Design the lower body half of a 50 g toy quadcopter, 200,000 a year; one side action allowed. Datum: floor under the rotors' middle, nose −y, z up, mm.

- Upper shell: meets you at z 18; 1.4 mm screws rise at x ±14.3, y −11 and 18.2. Four more come down through its lugs at the arms' pivots, where 3.15 mm sockets reach up to z 18.8.
- Arms: 7.6 wide; open at 36° from abeam, away from midships, and fold in along your flanks; pivots x ±23.7, y ±29.1; bore 3.3, z 12.55–17.95. A notch beneath, radius 2.2–4.3, faces 59° from abeam toward midships. Hold against 3.3 mN m; yield in a crash.
- Battery: slides from the tail to y −15.8; 22.8 wide, z 3.6–14.3. Two barbs, x ±4.1–5.6, rear faces y 34.2, reach z 2.6. Thumb ribs between them, 7 wide, y 31.4–37.6, reach z 1.4.
- Flight board: underside z 17.2; screws x ±14.3, y ±18.2.
- Camera: 18.2 wide, y −37.5 to −26.6, above z 4.6. In front its face, 15.8 wide, stands 0.3 proud, and its eye, 3.2 across, 1.0.
- Headlight lenses: x ±13.15, y −38.7, turned 45°, from z 16.8.
- Lead sleeves, 1.8 diameter: (±15, −22.9), (±5.6, 23.4), z 19.3.
- Video board: 0.8 W at y −24.

Nearly every neighbour drops in from above, so I make an open ABS tub, injection moulded and parted at its rim, with 1 mm walls. The battery alone enters from the tail; the one slide forms its closed tunnel from y 20, and two ramped hooks hold the pack's nose down further in.

Each arm gets a 3.0 mm post on a 1.1 mm lug. A slit frees one side of the lug as a tongue, with a 0.85 mm ridge for the arm's notch. The ridge sinks 0.6 mm to let go, at least 3 N, so its 45° flanks at 3 mm radius hold at least 9 mN m before friction.

Towers carry the flight board and take the shell screws from below. Forks with a 1.3 mm slit squeeze the lead sleeves. A window in the belly catches the battery's barbs, and seven slots, 1.3 x 8 mm, vent the video board.

CAD program (build123d, mm):

```python
"""Lower shell."""

import functools
import math
from build123d import *

PIVOT_X, PIVOT_Y = 23.7, 29.1
ARM_ANGLE = 36
WALL = 1.0
CASE_WALL = 1.1
DRAFT = 1
RIB_DRAFT = 0.5
BELLY_Z, NOSE_Z, BELLY_CHAMFER, NOSE_CHAMFER = 2.5, 16.9, 0.5, 0.7
SPLIT_Z = 18  # the shells meet level with the underside of the upper lugs
FLOOR_Z = BELLY_Z + WALL
NOSE_Y, TAIL_Y, WAIST_X = -42.7, 36.9, 15.6
FORE = [(0, NOSE_Y, 80), (9.8, -42, 1.4), (16.5, -35.4, 1.8), (17.9, -30, 8), (18.3, -21, 40), (18.3, -10.2, 0)]
PANEL = [(13.9, -4.9, 1.4), (9.6, 25.2, 2.5), (0, 26.9, 30)]
HIP = [(11.3, 9, 0), (18.1, 15.8, 1.3), (14.7, 31.5, 1.4), (9.4, TAIL_Y, 1.4)]
CHIN = [(-26.5, BELLY_Z), (-33.4, NOSE_Z)]  # y, z
VENT_Y, VENT_PITCH, VENT_SIZE, VENT_COUNT = -21.2, 2.4, (1.3, 8), 7  # under the video board
LUG_R = 5.05
LUG_ROOT = 13
LUG_FLARE = 3.5
SHELF_Z, SHELF_T = 12.3, 1.1  # the lower lug
CHEEK_END = 2.5  # of the wall between the lugs
POST_D = 3.0
POST_SPIGOT = 0.8
PLAY = 0.1
LEAD_IN = 0.3
LEAD_NOTCH_Y = 1.9  # the leads pass the hull between this and the cheek
DETENT_ANGLE = -95
DETENT_FROM = 2.4
DETENT_TO = 3.7
DETENT_HEIGHT = 0.85
DETENT_CREST = 0.2
TONGUE_ROOT_X, TONGUE_SLIT = 18.3, (1.65, 2.25)  # the slit lies this far from the pivot
PILOT_D, CLEAR_D, RECESS_D, BOSS_D, SCREW_LENGTH = 1.1, 1.6, 3.0, 3.2, 5
SCREW_X, SHELL_SCREW_Y, BOARD_SCREW_Y, TOWER_D = 14.3, (-11, 18.2), -18.2, 5.1  # the rear shell screws pass through the flight board
ARM_WIDTH = 7.6
FRONT_FORK, REAR_FORK, FORK_Z = (15, -22.9, 90), (5.6, 23.4, 0), 19.3  # x, y and heading of the sleeve that relieves each motor's leads
FORK_WIDTH = 3.6
FORK_SLIT = 1.3
SLEEVE_D = 1.8
LENS_WIDTH, LENS_Z, LENS_T, LENS_CORNER, LENS_TAPER = 7.3, (16.8, 21.9), 1.2, 1.0, 20
LENS_LIP_Z = 15.8
JAW_D = 5
LENS_PLAY = 0.04
LED_FLANGE_D = 3.8
LAMP_Z = SPLIT_Z + LED_FLANGE_D / 2 + 0.05
CAMERA_Y = -37.5
CAMERA_BACK = -26.6
CAMERA_Z = 4.6
CAMERA_WIDTH = 18.2
FACE_WIDTH = 15.8
FACE_PROUD = 0.3
EYE_D = 3.5
EYE_PROUD = 1.0
BOARD_Z = 17.2
PACK_HALF = 11.4
PACK_FRONT = -15.8
TRAY_TOP = 13.2
PACK_TOP, BAY_HALF = TRAY_TOP + CASE_WALL, PACK_HALF + 2 * PLAY
BAY_TOP, BAY_ROOF_Y, BAY_FLARE = PACK_TOP + 2 * PLAY, 20, 0.6  # the bay is a closed tunnel from here to the tail
BAY_RIB_Y, BAY_STOP_X = (-2, 8), 9.5
KEEPER_X, KEEPER_Y, KEEPER_RAMP = 9.6, (-12.5, -10.5, -7), 1.2  # two ramped hooks hold the pack's nose down
BARB_X = (4.1, 5.6)
BARB_Y = 34.2
BARB_RAMP = 3.6
LATCH_GAP = 0.3
UP = Vector(0, 0, 1)


def tan(degrees):
    return math.tan(math.radians(degrees))


def both_sides(half):
    """The whole outline of a half plan."""
    return [*half, *[(-p[0], *p[1:]) for p in reversed(half) if p[0]]]


def plan(outline, z, inset=0.0):
    """A level face, inset from an anticlockwise outline of x, y and corner radius."""
    points, moved, radii = [Vector(x, y, z) for x, y, _ in outline], [], []
    for k, (*_, radius) in enumerate(outline):
        before, after = (points[k] - points[k - 1]).normalized(), (points[(k + 1) % len(points)] - points[k]).normalized()
        moved.append(points[k] + UP.cross(before + after) * (inset / (1 + before.dot(after))))
        radii.append(radius and max(radius - math.copysign(1, before.cross(after).Z) * inset, 0.4))
    face = Face(Wire.make_polygon(moved))
    for corner, radius in zip(moved, radii):
        if radius:
            face = face.fillet_2d(radius, [face.vertices().sort_by_distance(corner)[0]])
    return face


def oblong(x0, x1, y0, y1, z, radius=0):
    return plan([(x0, y0, radius), (x1, y0, radius), (x1, y1, radius), (x0, y1, radius)], z)


def profile(plane, points):
    return Face(Wire.make_polygon([plane.from_local_coords(p) for p in points]))


def drafted(face, height, angle=DRAFT):
    """A level face drawn up or down by height; it narrows by the angle as it goes."""
    way = UP * math.copysign(1, height)
    solid = Solid.extrude(face, way * abs(height))
    return solid.draft([f for f in solid.faces() if abs(f.normal_at().Z) < 0.01], Plane(face.center(), z_dir=way), angle)


def rib(x0, x1, y0, y1, tip, root):
    """A rib of that plan at its tip, which thickens toward its root."""
    return drafted(oblong(x0, x1, y0, y1, tip), root - tip, -RIB_DRAFT)


def boss(d, tip, root):
    """A round boss or core on the z axis, d across at its tip."""
    return Solid.make_cone(d / 2, d / 2 + abs(root - tip) * tan(RIB_DRAFT), abs(root - tip), Plane((0, 0, tip), z_dir=(0, 0, root - tip)))


def pin(d, z0, z1):
    return Solid.make_cylinder(d / 2, z1 - z0, Plane.XY.offset(z0))


def pilot(mouth, way, depth=SCREW_LENGTH + 0.5):
    """The cored hole in which a screw forms its thread; way is 1 if it leads up."""
    return boss(PILOT_D - 0.05, mouth + way * depth, mouth)


def funnel(d, mouth, way, size=LEAD_IN):
    """The lead-in of a hole d across on the z axis; way is 1 if the hole leads up."""
    return Solid.make_cone(d / 2 + size, d / 2 - 0.1, size + 0.1, Plane((0, 0, mouth), z_dir=(0, 0, way)))


def pair(*shapes):
    """Features of the left side, and their mirror images."""
    return [*shapes, *(s.mirror(Plane.YZ) for s in shapes)]


def corners(shape, angle=ARM_ANGLE):
    """A feature drawn about one pivot, at the rear left, rear right, front left and front right."""
    rear = pair(shape.moved(Location((PIVOT_X, PIVOT_Y), angle)))
    return rear + [s.mirror(Plane.XZ) for s in rear]


def spots(x, ys):
    return [(side * x, y) for y in ys for side in (1, -1)]


def lamp_place(side=1):
    """The middle of a headlight's facet: x along the wall, y into the body."""
    a, b = Vector(FORE[1][:2]), Vector(FORE[2][:2])
    return Location((side * (a.X + b.X) / 2, (a.Y + b.Y) / 2), side * math.degrees(math.atan2(b.Y - a.Y, b.X - a.X)))


def lug_plan(z, inset=0.0):
    r = LUG_R - inset
    x, y = r * math.sin(math.radians(LUG_FLARE)), r * math.cos(math.radians(LUG_FLARE))
    root = y + (LUG_ROOT + x) * tan(LUG_FLARE)
    with BuildSketch(Plane.XY.offset(z)) as outline:
        with BuildLine():
            Polyline((x, y), (-LUG_ROOT, root), (-LUG_ROOT, -root), (x, -y))
            ThreePointArc((x, -y), (r, 0), (x, y))
        make_face()
    return outline.sketch.face()


def hull_outline():
    (x0, y0, _), (x1, y1, _), (x2, y2, _) = FORE[-1], PANEL[0], HIP[0]
    waist = [(WAIST_X, y0 + (y1 - y0) * (x0 - WAIST_X) / (x0 - x1), 0), (WAIST_X, y2 + WAIST_X - x2, 0)]
    return both_sides(FORE + waist + HIP[1:])


def chin_cut(inset=0.0):
    """All that lies before the chin and under the nose."""
    (y0, z0), (y1, z1) = CHIN
    slope, back = (y1 - y0) / (z1 - z0), inset * math.hypot(1, (y1 - y0) / (z1 - z0))
    top = SPLIT_Z + 1 if inset else z1
    return Solid.extrude(profile(Plane.YZ.offset(-25), [(y0 + back - slope, z0 - 1), (y0 + back + slope * (top - z0), top), (-50, top), (-50, z0 - 1)]), Vector(50, 0, 0))


@functools.cache
def lower_skin():
    with BuildPart() as skin:
        add(drafted(plan(hull_outline(), SPLIT_Z), BELLY_Z - SPLIT_Z))
        chamfer(skin.edges().group_by(Axis.Z)[0], BELLY_CHAMFER)
        add(chin_cut(), mode=Mode.SUBTRACT)
        chamfer(skin.edges().sort_by_distance((0, NOSE_Y, NOSE_Z))[0], NOSE_CHAMFER)
        add(corners(drafted(lug_plan(SPLIT_Z), SHELF_Z - SHELF_T - SPLIT_Z, RIB_DRAFT)))
        half = LENS_WIDTH / 2 + 0.6
        lip = profile(Plane.XZ.offset(0.1), both_sides([(half, SPLIT_Z), (half - 0.1, NOSE_Z + 0.3), (half - 1.5, LENS_LIP_Z)]))
        with Locations(lamp_place(1), lamp_place(-1)):  # a lip under each headlight
            add(Solid.extrude(lip, Vector(0, LENS_T + WALL + 0.1, 0)))
    return skin.part


@functools.cache
def lower_room():
    """The tub round the bay's tunnel, the pockets over the lower lugs, each with a notch for the leads, and the camera's opening."""
    flank, half = ARM_WIDTH / 2, CAMERA_WIDTH / 2 + PLAY
    pocket = [(-13, -6.2, 0), (8, -6.2, 0), (8, 7, 0), (CHEEK_END, 7, 0), (CHEEK_END, flank - 0.05, 0), (1.2, flank - 0.05, 0), (-0.5, flank + 0.15, 0), (-13, 4.8, 0)]
    wall = drafted(plan(hull_outline(), SHELF_Z - 1, 0.14), SPLIT_Z - SHELF_Z + 2, RIB_DRAFT).cut(*corners(rib(-10.3, 0, LEAD_NOTCH_Y, 6, SHELF_Z - 2, SPLIT_Z + 2)))
    with BuildPart() as room:
        add(drafted(plan(hull_outline(), SPLIT_Z, WALL), FLOOR_Z - SPLIT_Z))
        add([chin_cut(WALL), rib(-BAY_HALF - WALL, BAY_HALF + WALL, BAY_ROOF_Y, TAIL_Y + 2, BAY_TOP + CASE_WALL, BELLY_Z)], mode=Mode.SUBTRACT)
        add([gap - wall for gap in corners(drafted(plan(pocket, SHELF_Z), SPLIT_Z - SHELF_Z, -DRAFT))])
        add(rib(-half, half, CAMERA_Y - 0.05, -26, CAMERA_Z, SPLIT_Z))
        for width, proud in ((FACE_WIDTH, FACE_PROUD), (EYE_D, EYE_PROUD)):  # the camera's face and eye pass straight down
            add(rib(-width / 2 - PLAY, width / 2 + PLAY, CAMERA_Y - proud - PLAY, CAMERA_Y + 1, NOSE_Z, SPLIT_Z))
    return room.part


def bay_tunnel():
    """What the pack slides through under the tail. Its mouth flares at the sides and the top."""
    start, side_y = BAY_ROOF_Y - 0.3, 33.2
    rows = [(start, 0, 0), (side_y, 0, 0), (side_y + 1, BAY_FLARE, 0), (TAIL_Y - 1, BAY_FLARE, 0), (TAIL_Y + 0.1, BAY_FLARE, BAY_FLARE), (TAIL_Y + 15, BAY_FLARE, BAY_FLARE)]
    sections = []
    for y, wider, higher in rows:
        lean = (y - start) * tan(RIB_DRAFT)
        sections.append(Wire.make_polygon(both_sides([(BAY_HALF + lean + wider, y, FLOOR_Z - lean), (BAY_HALF + lean + wider, y, BAY_TOP + lean + higher)])))
    return Solid.make_loft(sections, ruled=True)


def keeper_windows():
    """Through the belly, up to the ramped underside of each hook over the pack's nose."""
    front, knee, rear = KEEPER_Y
    ramp = profile(Plane.YZ, [(front - 1, 0), (rear + 1, 0), (rear + 1, BAY_TOP + KEEPER_RAMP), (rear, BAY_TOP + KEEPER_RAMP), (knee, BAY_TOP), (front - 1, BAY_TOP)])
    return pair(rib(KEEPER_X - PLAY, BAY_HALF, front - PLAY, rear + PLAY, BAY_TOP + KEEPER_RAMP + 0.5, BELLY_Z - 1) & Solid.extrude(ramp, Vector(20, 0, 0)))


def detent(beyond=0.0, wider=0.0):
    """The ridge that lies across the way of a folding arm, along +x; lengthened and lowered, the notch for it."""
    crest, top = (DETENT_CREST + wider) / 2, SHELF_Z + DETENT_HEIGHT
    base = crest + DETENT_HEIGHT
    ridge = profile(Plane.YZ.offset(DETENT_FROM - beyond / 3), [(-base, SHELF_Z), (base, SHELF_Z), (crest, top), (-crest, top)])
    return Solid.extrude(ridge, Vector(DETENT_TO - DETENT_FROM + beyond * 4 / 3, 0, 0))


def lens_outline(z, wider=0.0, taller=0.0):
    half, (low, high) = LENS_WIDTH / 2 + wider, (LENS_Z[0] - LAMP_Z - taller, LENS_Z[1] - LAMP_Z + taller)
    return profile(Plane.XY.offset(z), both_sides([(half - LENS_CORNER, low), (half + 0.1, low + LENS_CORNER), (half, high - LENS_CORNER), (half - LENS_CORNER, high)]))


def lens_form(grow=0.0):
    """A headlight lens along +z from its face: wider at the back, so that it can't fall out of its window."""
    with BuildPart() as lens:
        for z in (-6 * grow, LENS_T + grow):
            add(lens_outline(z, grow + z * tan(LENS_TAPER), grow))
        loft(ruled=True)
    return lens.part


def lamp_axis(side):
    """A headlight's face: z into the body, y up."""
    return lamp_place(side) * Pos(0, 0.03, LAMP_Z) * Rot(90, 180, 0)


def lens_windows(grow=PLAY):
    return [lens_form(grow).moved(lamp_axis(side)) for side in (1, -1)]


def screw_wells():
    """The shell screws' wells, and the cores under the flight board's two bosses."""
    wells = [boss(RECESS_D, BOARD_Z - WALL, BELLY_Z - 1).moved(Location(at)) for at in spots(SCREW_X, SHELL_SCREW_Y)]
    return wells + [boss(CLEAR_D, BOARD_Z - SCREW_LENGTH - 1.5, BELLY_Z - 1).moved(Location(at)) for at in spots(SCREW_X, [BOARD_SCREW_Y])]


def fork(at, root):
    """Stands in the lower shell and squeezes the sleeve round a motor's leads"""
    top, half = FORK_Z + SLEEVE_D, FORK_SLIT / 2
    with BuildPart() as prongs:
        add(rib(-0.45, 0.45, -FORK_WIDTH / 2, FORK_WIDTH / 2, top, root))
        with BuildSketch(Plane.YZ):
            with Locations((0, top)):
                SlotOverall(3 * SLEEVE_D - 0.2, FORK_SLIT, rotation=90)
            Polygon(*both_sides([(half - 0.1, top - 1), (half + 0.5, top)]), align=None)
        extrude(amount=1, both=True, mode=Mode.SUBTRACT)
    return pair(prongs.part.moved(Location(at[:2], at[2])))


bed = FLOOR_Z - WALL / 2
post = boss(POST_D, SPLIT_Z + POST_SPIGOT, SHELF_Z)
post = post.chamfer(LEAD_IN, None, post.edges().group_by(Axis.Z)[-1]) - pilot(SPLIT_Z + POST_SPIGOT, -1)
with BuildPart() as shell:
    add(lower_skin())
    add([lower_room(), bay_tunnel()], mode=Mode.SUBTRACT)
    # Each lower lug carries a post, and a springy tongue with the detent
    add(corners(post) + corners(detent(), ARM_ANGLE + DETENT_ANGLE))
    add(corners(Solid.extrude(oblong(TONGUE_ROOT_X - PIVOT_X, 2 * LUG_R, -TONGUE_SLIT[1], -TONGUE_SLIT[0], SHELF_Z - 2), UP * 3), 0), mode=Mode.SUBTRACT)
    # Screw towers and bosses, on which the flight board lies, and the hooks over the pack's nose
    with Locations(*spots(SCREW_X, SHELL_SCREW_Y)):
        add(boss(TOWER_D, BOARD_Z, bed))
        add(pin(CLEAR_D, bed, BOARD_Z), mode=Mode.SUBTRACT)
    add(pair(rib(SCREW_X + 1, FORE[-1][0] - 0.8, BOARD_SCREW_Y - 0.4, BOARD_SCREW_Y + 0.4, SHELF_Z - 1, bed)))
    with Locations(*spots(SCREW_X, [BOARD_SCREW_Y])):
        add(boss(BOSS_D, BOARD_Z, bed))
        add([pilot(BOARD_Z, -1), funnel(PILOT_D, BOARD_Z, -1)], mode=Mode.SUBTRACT)
    add(pair(rib(KEEPER_X, BAY_HALF + 0.9, KEEPER_Y[0], KEEPER_Y[2], BAY_TOP + KEEPER_RAMP + 0.6, bed)))
    add(screw_wells() + keeper_windows(), mode=Mode.SUBTRACT)
    add(fork(FRONT_FORK, bed) + fork(REAR_FORK, BAY_TOP + CASE_WALL / 2))
    add(pair(rib(FRONT_FORK[0] + 1, FORE[-1][0] - 0.8, FRONT_FORK[1] - 0.4, FRONT_FORK[1] + 0.4, SPLIT_Z - PLAY, bed)))  # ties the fork to the wall
    # Bay ribs, and taller ribs whose tips locate the upper shell
    for y in BAY_RIB_Y:
        add(pair(rib(BAY_HALF + 0.05, WAIST_X - 0.8, y - 0.45, y + 0.45, 10, bed)))
        add(pair(rib(WAIST_X - WALL - 1.4, WAIST_X - WALL - 0.1, y + 2.2, y + 3, SPLIT_Z + 0.7, bed)))
    add(pair(rib(BAY_STOP_X - 0.45, BAY_STOP_X + 0.45, PACK_FRONT - 3.6, PACK_FRONT, FLOOR_Z + 2.8, bed)))  # stops the pack short of the battery plug that hangs under the flight board
    add(rib(-CAMERA_WIDTH / 2 + 1, CAMERA_WIDTH / 2 - 1, CAMERA_BACK + PLAY, CAMERA_BACK + PLAY + 0.9, CAMERA_Z + 0.9, bed))  # the camera's back stop
    # A seat for each headlight lens, and a rib behind each of its ends
    add(lens_windows(LENS_PLAY), mode=Mode.SUBTRACT)
    with Locations(lamp_place(1), lamp_place(-1)):
        add(pair(rib(JAW_D / 2 + 0.2, JAW_D / 2 + 1.1, LENS_T + PLAY, LENS_T + 2, LENS_Z[1] - LENS_CORNER, SPLIT_Z - 0.3)))
    # Vents, and the latch's window with a notch for the thumb
    with BuildSketch(Plane.XY.offset(BELLY_Z)):
        with Locations((0, VENT_Y)), GridLocations(VENT_PITCH, 0, VENT_COUNT, 1):
            SlotOverall(VENT_SIZE[1], VENT_SIZE[0], rotation=90)
        with Locations((0, BARB_Y + LATCH_GAP)):
            RectangleRounded(2 * (BARB_X[1] + 0.7), BARB_RAMP + 3, 0.4, align=(Align.CENTER, Align.MAX))
        neck = BARB_X[0] - 0.2
        Polygon(*both_sides([(neck, BARB_Y), (neck, TAIL_Y - BAY_FLARE), (neck + BAY_FLARE, TAIL_Y)]), align=None)
    extrude(amount=WALL, mode=Mode.SUBTRACT)

result = shell.part
```
